Behind a small hatch in a robot's round base, technicians find a breaker and two sockets. One bracket carries these and the hatch. Coordinates: u sideways (positive to the right, seen from outside), v outward from the base's axis, z above the floor.

- Deck overhead: underside at z 221.24, 4.76 mm thick, with 4.5 mm holes at u -15 and 39, v 176. Screws come from above.
- Three panel units with M16 threads, heads up to 20 mm across and nuts 19 mm across flats. All must be reached through a window about 132 x 74 mm centred at u 0, z 166.5.
- Hatch hinge: upright axis at u -44, v 222.5, with 3 mm pins. The hatch's knuckles fill z 138.5 to 141.5 and 188.7 to 191.7.
- Hatch catch: a 6 mm magnet whose face lies at u 47, v 221.5, z 149.
- Hand force on a button or plug: 50 N.
- 1,500 a year.

The magnet needs steel to hold on to, so one bent steel part can be panel, hinge and catch together. I cut it by laser from 2.28 mm sheet and plate it with zinc.

The panel stands at v 188 with three 16.2 mm holes, 26 mm apart at z 170. The nuts measure 22 mm over their corners, so they clear each other by 4 mm. Its upper edge turns inward as a 20 mm flange under the deck, with pressed-in M4 nuts, because the screws come from above.

Two ears reach out to the hinge axis, one below the lower knuckle and one above the upper. Between them they hold the hatch's height. Their 3.2 mm holes are drilled after bending, so that they line up. A third arm turns up at v 221.5 as the magnet's face.

A 50 N push at z 170 acts 51 mm below the flange. On 84 mm of sheet width that bends the root at about 35 MPa, far below the steel's 235.

The part in CadQuery (millimetres):

```python
"""Service bracket. Hangs under the deck behind the hatch, with the breaker, two sockets, the hatch's hinge ears and its catch. x is u, y is -v, and z is the height above the floor."""

import cadquery as cq

HEAVY = 4.76
SHEET = 2.28
CLINCH_HOLE = {3: 4.2, 4: 5.4, 6: 8.7}
DECK_TOP = 226
DECK_Z = DECK_TOP - HEAVY
SERVICE_V, SERVICE_Z, SERVICE_US, SHELF_Z, EAR_Z = 188, 170, (-16, 10, 36), 136, 192
HINGE_U = -44
HINGE_V = 222.5
CATCH_U = 47
CATCH_V = 221.5
CATCH_Z = 149
SERVICE_FEET = [(-15, -176), (39, -176)]


def bent(u, corners, t, width):
    """A strip t thick that lies left of the corners and runs from u over its width; its bends' inside radius is t."""
    near = [cq.Vector(p) for p in corners]
    ways = [(b - a).normalized() for a, b in zip(near, near[1:])]
    left = [cq.Vector(-w.y, w.x) for w in ways]
    far = [p + (m + n) * (t / (1 + m.dot(n))) for p, m, n in zip(near, left[:1] + left, left + left[-1:])]
    strip = cq.Workplane("YZ", origin=(u, 0, 0)).polyline(near + far[::-1]).close().extrude(width)
    for p, q, a, b in zip(near[1:-1], far[1:-1], ways, ways[1:]):
        for corner, r in zip((q, p) if a.cross(b).z > 0 else (p, q), (t, 2 * t)):
            middle = (u + width / 2, corner.x, corner.y)
            strip = strip.edges(cq.selectors.NearestToPointSelector(middle)).fillet(r)
    return strip


back, face, left, right = -SERVICE_V, -SERVICE_V - SHEET, HINGE_U - 4, CATCH_U + 7
root = SHELF_Z + 2 * SHEET

bracket = (
    cq.Workplane("XZ", origin=(0, back, 0))
    .polyline([(left, root), (right, root), (right, DECK_Z - 10), (left + 18, DECK_Z - 10), (left + 18, EAR_Z - 10), (left, EAR_Z - 10)])
    .close()
    .pushPoints([(u, SERVICE_Z) for u in SERVICE_US])
    .circle(16.2 / 2)
    .extrude(SHEET)
    .union(bent(left + 18, [(back, DECK_Z - 15), (back, DECK_Z - SHEET), (back + 20, DECK_Z - SHEET)], SHEET, right - left - 18))
    .union(bent(left, [(face, root + 5), (face, SHELF_Z + SHEET), (-HINGE_V - 4, SHELF_Z + SHEET)], SHEET, 12))
    .union(bent(left, [(-HINGE_V - 4, EAR_Z), (face, EAR_Z), (face, EAR_Z - 15)], SHEET, 12))
    .union(bent(right - 14, [(-CATCH_V, CATCH_Z + 6), (-CATCH_V, SHELF_Z), (back, SHELF_Z), (back, root + 5)], SHEET, 14))
    .edges("|Z and <Y")
    .fillet(3.9)
)

hinge_pin = cq.Workplane("XY", origin=(HINGE_U, -HINGE_V, SHELF_Z)).circle(3.2 / 2).extrude(EAR_Z + SHEET - SHELF_Z)
feet = cq.Workplane("XY", origin=(0, 0, DECK_Z)).pushPoints(SERVICE_FEET).circle(CLINCH_HOLE[4] / 2).extrude(-SHEET)

result = bracket.cut(hinge_pin).cut(feet)
```
